One side of a derailleur's chain cage, this plate holds two pulleys 42 mm across between itself and a second plate 9.6 mm away. From the tension pulley's axis on the outer face (y toward the guide pulley), the guide pulley's M5 bolt is at (0, 99), a pivot stud with a 6 mm spigot at (11.5, 102.5), the 2 mm wire end of a spring at (8.3, 110.9), and an M4 stop screw, loaded with 310 N, at (18.1, 87.9); round the pivot, a ring 25 mm across leaves only 2 mm free above the plate. A slack chain must not escape on the tension pulley's -x side, and the 300,000 plates a year see mud, salt and knocks.

A flat part with several holes and one bend suits a progressive die, in 2 mm DC01 sheet, painted afterwards.

The guide pulley's bolt lies under the ring, where no head could be reached. That bolt therefore comes from the other plate and threads into this one. The tension pulley's bolt enters from this side, through a countersunk hole.

Two millimetres of sheet is too short for an M5 thread, so a collar 2 mm high is drawn up, which gives 4 mm and just fits under the ring. The stop screw gets a 1.6 mm collar. The stud's spigot is riveted in a 6 mm hole, and the spring's end sits in one of 2.3 mm.

To hold a slack chain, the plate reaches out past the tension pulley, and a tab 8.2 mm wide bends across the cage to within 0.3 mm of the other plate. Windows there save weight.

CAD program (OpenSCAD, mm):

```openscad
// Outer plate.

$fn = 96;
eps = 0.01;

SHEET = 2;   // thickness
BEND_R = 1;  // inside radius of the bend
BOLT_D = 5;
BOLT_HOLE = 5.2;
COLLAR_H = 2;  // drawn collars with 4 mm of thread, all that the sheet gives
SCREW_D = 4;
STUD_SPIGOT = 6;
STOP_COLLAR = 1.6;
STOP_R = 16;
STOP_ANGLE = 290;
STOP_AT = STOP_R * [cos(STOP_ANGLE), sin(STOP_ANGLE)];
CENTRES = 99;
PIVOT = [11.5, 102.5];
CAGE_ANGLE = -4.5;
CAGE_GAP = 9.6;
SINK_D = 8.2;
TAB_L = SHEET + CAGE_GAP - 0.3;
GUARD_X = -36;  // where the guard's tab starts to bend
GUARD_Y = [-10.2, -2];
OUTER_PLATE = [
    [GUARD_X, GUARD_Y[1]], [-2.7, 5.5, 12], [2, 35, 60], [9, 68, 30],
    [-7.5, 92, 10], [-6.3, 111, 10], [-1, 120, 7], [11, 121, 8],
    [23.5, 109, 15], [24, 74, 50], [9.8, 25, 50], [8, 3, 12],
    [15.8, -14.8, 5], [5.7, -24.6, 6], [-18, -18.8, 80], [GUARD_X, GUARD_Y[0]]
];
OUTER_WINDOWS = [
    [[-32, -6.3, 1.6], [-24, -4, 1.5], [-20.5, -12.5, 1.6]],
    [[-20.3, -3.6, 2], [-9.3, -2.4, 2], [-3.5, -11.3, 9], [7.8, -8, 2.5],
     [9.3, -13.5, 3], [4, -18.6, 2], [-15.5, -14, 2]]
];
COIL_R = 8.6;
TANG_R = 2.5;
TANG_HOLE = 2.3;
LOW_TANG = [-TANG_R, COIL_R];
PIVOT_HOLES = [[[0, 0], STUD_SPIGOT], [LOW_TANG, TANG_HOLE]];  // punched in the outer plate

ARC_STEPS = 32;  // facets in each rounded corner

function xy(c) = [c[0], c[1]];
function unit(v) = v / norm(v);

// The points of a loop of [x, y, radius] corners; a corner without a radius stays sharp.
function rounded(loop) = [
    for (i = [0 : len(loop) - 1])
        let (
            n = len(loop),
            p = xy(loop[i]),
            r = len(loop[i]) > 2 ? loop[i][2] : 0,
            back = unit(xy(loop[(i + n - 1) % n]) - p),
            ahead = unit(xy(loop[(i + 1) % n]) - p),
            half = acos(back * ahead) / 2,
            centre = p + unit(back + ahead) * r / sin(half),
            start = p + back * r / tan(half) - centre,
            from = atan2(start[1], start[0]),
            turn = sign(cross(ahead, back)) * (180 - 2 * half)
        )
        each r > 0
            ? [for (k = [0 : ARC_STEPS])
                  let (a = from + turn * k / ARC_STEPS)
                  centre + r * [cos(a), sin(a)]]
            : [p]
];

// A polygon with rounded corners, less its windows.
module outline(corners, windows = []) {
    difference() {
        polygon(rounded(corners));
        for (w = windows)
            polygon(rounded(w));
    }
}

// A tab that leaves the sheet's outer face at this point toward -x, and turns down.
module fold(at, width, leg) {
    outer = BEND_R + SHEET;
    step = 360 / $fn;
    translate(at)
        rotate([90, 180, 0])
            linear_extrude(width, center = true)
                polygon([
                    [-eps, 0],
                    for (a = [-90 : step : 0]) [outer * cos(a), outer + outer * sin(a)],
                    [outer, leg],
                    [BEND_R, leg],
                    for (a = [0 : -step : -90]) [BEND_R * cos(a), outer + BEND_R * sin(a)],
                    [-eps, SHEET]
                ]);
}

// A boss through the sheet that stands h above its outer face.
module collar(d, h) {
    translate([0, 0, -SHEET])
        cylinder(d = d, h = SHEET + h);
}

// A hole through the sheet and any collar on it.
module hole(d) {
    translate([0, 0, -SHEET - eps])
        cylinder(d = d, h = SHEET + COLLAR_H + 2 * eps);
}

module countersink() {
    depth = (SINK_D - BOLT_HOLE) / 2;
    hole(BOLT_HOLE);
    translate([0, 0, -depth])
        cylinder(r1 = BOLT_HOLE / 2, r2 = SINK_D / 2 + eps, h = depth + eps);
}

// about the pivot, turned 4.5 degrees anticlockwise as seen on the outer face
module about_pivot() {
    translate(PIVOT)
        rotate(-CAGE_ANGLE)
            children();
}

module plate() {
    difference() {
        union() {
            translate([0, 0, -SHEET])
                linear_extrude(SHEET)
                    outline(OUTER_PLATE, OUTER_WINDOWS);
            fold([GUARD_X, (GUARD_Y[0] + GUARD_Y[1]) / 2, 0], GUARD_Y[1] - GUARD_Y[0], TAB_L);
            translate([0, CENTRES])
                collar(BOLT_D + SHEET, COLLAR_H);
            about_pivot()
                translate(STOP_AT)
                    collar(SCREW_D + SHEET, STOP_COLLAR);
        }
        countersink();
        translate([0, CENTRES])
            hole(BOLT_D);
        about_pivot() {
            translate(STOP_AT)
                hole(SCREW_D);
            for (h = PIVOT_HOLES)
                translate(h[0])
                    hole(h[1]);
        }
    }
}

plate();
```
